One piece at a quadcopter's tail has to hold both antennas and survive crashes. Datum: the lower deck's top face, midway between the two rear posts; y rearwards, z up.

- Posts: 3.5 mm diameter at x = ±8, between decks 22.0 mm apart.
- Video antenna: stem 4 mm diameter, lower end at y = 3, z = 19.3, leaning back 42 degrees from vertical. It weighs 2.2 g with its dome, so a 50 g crash pulls with 1.1 N. It should fold, not snap.
- The upper deck, 1.5 mm thick, is open behind y = 0.3 over a width of 8.4 mm.
- Control aerial: a bar across the craft, its hub 3.8 mm diameter and 18 mm long, at y = 10.4, z = 3.2. It is fitted from behind.
- Both have 1.1 mm coax running forward, with plugs 2.3 mm wide.
- Propellers sweep beyond x = ±14.

300 a year, no loose fasteners.

Everything here can be held by stretch, so I use TPU, injection moulded. It also lets the mast fold.

Two sleeves bored 3.2 mm stretch over the posts. They are 22.2 mm tall at the posts' axes, so the decks squeeze them. The mast is 7.6 mm thick with a 3.6 mm bore and grips about 12 mm of the stem; a gusset and a rib stiffen its root. Below the stem a 3.2 mm way lets coax and plug through. The control aerial snaps into a 3.5 mm clip through a 3 mm mouth facing rearwards, and its coax passes a tunnel 3.2 mm wide and 4.2 mm high.

The mould opens fore and aft, with 1 degree of draft. The mast's level top has none, but slides free over its 5 mm in each half. Two places are undercut, and the soft piece strips off the rear half there: the gusset's sides, which widen rearwards by 0.1 mm each, and the clip, whose 3.5 mm core spreads the 3 mm mouth by 0.5 mm, where the 3.8 mm aerial spreads it by 0.8 mm. The rear half encloses the clip's upper lip, so the lower one must be free to give: a slide from below forms the whole underside and draws first. It also cores the sleeves, the tunnel and two pockets in the tail. The leaning bore needs a loose pin, drawn from the soft piece by hand. The sleeves' top face slopes 3 degrees, because the mould's halves shut on each other there.

The part in CadQuery (millimetres):

```python
"""Antenna holder. Soft: it grips the standoffs, the stem and the aerial by stretching, and lets the mast fold in a crash.

The part's z is the brief's, but its y = 0 lies 40 mm ahead of the brief's datum: the rear posts stand at y = 40.
MAST_Z, MAST_TOP_Z and AERIAL_Z count from 8.5 mm (DECK_Z) below the lower deck's top face.
"""

import math
import cadquery as cq

SIDES = (-1, 1)
FOOT_H = 6
BOTTOM_T = 2.5
STANDOFF_H = 22
DECK_Z = FOOT_H + BOTTOM_T
REAR_POST = (8, 40)
STANDOFF_D = 3.5
DRAFT = 1  # of the moulded holder
SLOPE = math.tan(math.radians(DRAFT))
SLEEVE_D, WEB_T = 6.2, 2.6
SLEEVE_BORE, SLEEVE_H = STANDOFF_D - 0.3, STANDOFF_H + 0.2  # stretched over the standoffs and squeezed between the decks
SHUT_OFF = 3  # lean of the sleeves' upper face, along which the mould's halves shut on each other
MAST_Y, MAST_Z, MAST_LEAN, MAST_D, MAST_TOP_Z, MAST_ROOT = 43, 27.8, 42, 7.6, 37, 8
GUSSET_W, RIB_W, RIB_L = 8, 4, 5.5
STEM_D, STEM_L, COAX_WAY_D = 4, 24.5, 3.2
STEM_GRIP, LEAD_IN = 0.4, 0.5  # the mast stretches over the stem
AERIAL_Y = 50.4
AERIAL_Z = 11.7
AERIAL_HUB_D = 3.8
CLIP_OUTER_D = 6.8
CLIP_BORE = 3.5
CLIP_L = 15
CLIP_MOUTH = 3
TUNNEL = (3.2, 4.2)
TAIL_POCKET, TAIL_POCKET_H, TAIL_POCKET_AT = (5.4, 3), 5, (4.5, 44.2)  # cored out from below


def trapezoid(width, length):
    """Corners of a drafted outline that narrows to the rear from the posts' line."""
    y, half = REAR_POST[1], width / 2
    tip = half - length * SLOPE
    return [(-half, y), (half, y), (tip, y + length), (-tip, y + length)]


def mast_plane(floor=0):
    """Its z runs up the video antenna, from the stem's lower end."""
    lean = math.radians(MAST_LEAN)
    return cq.Plane((0, MAST_Y, MAST_Z - floor), (1, 0, 0), (0, math.sin(lean), math.cos(lean)))


def holder_top():
    """The sleeves' upper face, which rises to the rear; the top plate presses it flat."""
    return cq.Plane((0, REAR_POST[1], SLEEVE_H), (1, 0, 0), (0, -math.tan(math.radians(SHUT_OFF)), 1))


def holder_hollows():
    """What is cored from below: the sleeves' bores, the way for the receiver's coax, the pockets in the tail."""
    post_x, post_y = REAR_POST
    radius, top = SLEEVE_BORE / 2, SLEEVE_H + 1
    bore = (
        cq.Workplane("XZ")
        .polyline([(0, 0), (radius + LEAD_IN, 0), (radius, LEAD_IN), (radius, top), (0, top)])
        .close()
        .revolve()
    )
    tunnel_l = AERIAL_Y - post_y + WEB_T
    tunnel = (
        cq.Workplane("XY")
        .center(0, AERIAL_Y - tunnel_l / 2)
        .rect(TUNNEL[0], tunnel_l)
        .extrude(TUNNEL[1], taper=DRAFT)
    )
    pockets = (
        cq.Workplane("XY")
        .pushPoints([(side * TAIL_POCKET_AT[0], TAIL_POCKET_AT[1]) for side in SIDES])
        .slot2D(*TAIL_POCKET, 90)
        .extrude(TAIL_POCKET_H, taper=DRAFT)
    )
    return (
        bore.translate((-post_x, post_y, 0))
        .union(bore.translate((post_x, post_y, 0)))
        .union(tunnel)
        .union(pockets)
    )


def mast_hollow():
    """The stem's seat, and the way for its coax below it."""
    seat = cq.Workplane(mast_plane(DECK_Z)).circle((STEM_D - STEM_GRIP) / 2).extrude(STEM_L)
    coax_way = cq.Workplane(mast_plane(DECK_Z)).circle(COAX_WAY_D / 2).extrude(-(MAST_ROOT + 1))
    return seat.union(coax_way)


post_x, post_y = REAR_POST
clip, mast = (AERIAL_Y, AERIAL_Z - DECK_Z), mast_plane(DECK_Z)
root = mast.origin + mast.zDir * ((post_y - MAST_Y) / mast.zDir.y)

# the room behind the posts' line, up to the mast's top
behind = (
    cq.Workplane("XY")
    .box(100, 100, MAST_TOP_Z - DECK_Z, centered=(True, False, False))
    .translate((0, post_y, 0))
)

post = (
    cq.Workplane(mast)
    .workplane(offset=-MAST_ROOT)
    .circle(MAST_D / 2)
    .extrude(STEM_L + MAST_ROOT)
    .intersect(behind)
)

end, high = AERIAL_Y + CLIP_OUTER_D / 2, clip[1] + CLIP_OUTER_D / 2
tail = (
    cq.Workplane("YZ")
    .polyline([(post_y, 0), (end, 0), (end, high), (post_y, high + (end - post_y) * SLOPE)])
    .close()
    .extrude(CLIP_L, both=True)
    .edges("|X")
    .edges(">Y")
    .edges(">Z")
    .fillet(CLIP_OUTER_D / 2)
    .intersect(cq.Workplane("XY").polyline(trapezoid(CLIP_L, CLIP_L)).close().extrude(SLEEVE_H))
)

# gusset, from the mast's axis forward
gusset = (
    cq.Workplane(cq.Plane(root, (1, 0, 0), mast.yDir * -1))
    .center(0, STEM_L / 2)
    .rect(GUSSET_W, STEM_L)
    .extrude(MAST_D, taper=2 * DRAFT)
    .intersect(behind)
)

web = cq.Workplane("XY").center(0, post_y).rect(2 * post_x, WEB_T).extrude(SLEEVE_H + 1)
sleeves = (
    cq.Workplane("XY")
    .pushPoints([(side * post_x, post_y) for side in SIDES])
    .circle(SLEEVE_D / 2)
    .extrude(SLEEVE_H + 1)
)

rib = (
    cq.Workplane("XY")
    .polyline(trapezoid(RIB_W, RIB_L))
    .close()
    .extrude(mast.origin.z - 1)
    .edges("|Z")
    .edges(">Y")
    .fillet(1.5)
)

clip_way = (
    cq.Workplane("YZ")
    .center(*clip)
    .circle(CLIP_BORE / 2)
    .extrude(CLIP_L, both=True)
    .union(
        cq.Workplane("YZ")
        .center(clip[0] + CLIP_OUTER_D / 2, clip[1])
        .rect(CLIP_OUTER_D, CLIP_MOUTH)
        .extrude(CLIP_L, both=True)
    )
    .union(
        cq.Workplane("YZ")
        .center(clip[0] + CLIP_OUTER_D / 2 + 1, clip[1])
        .polygon(4, (AERIAL_HUB_D + 0.6) * math.sqrt(2))  # lead-in
        .extrude(CLIP_L, both=True)
    )
)

holder = (
    web.union(sleeves)
    .union(gusset)
    .cut(cq.Workplane(holder_top()).rect(100, 100).extrude(50))
    .union(rib)
    .union(post)
    .union(tail)
    .cut(clip_way)
    .cut(holder_hollows())
    .cut(mast_hollow())
)

result = holder
```
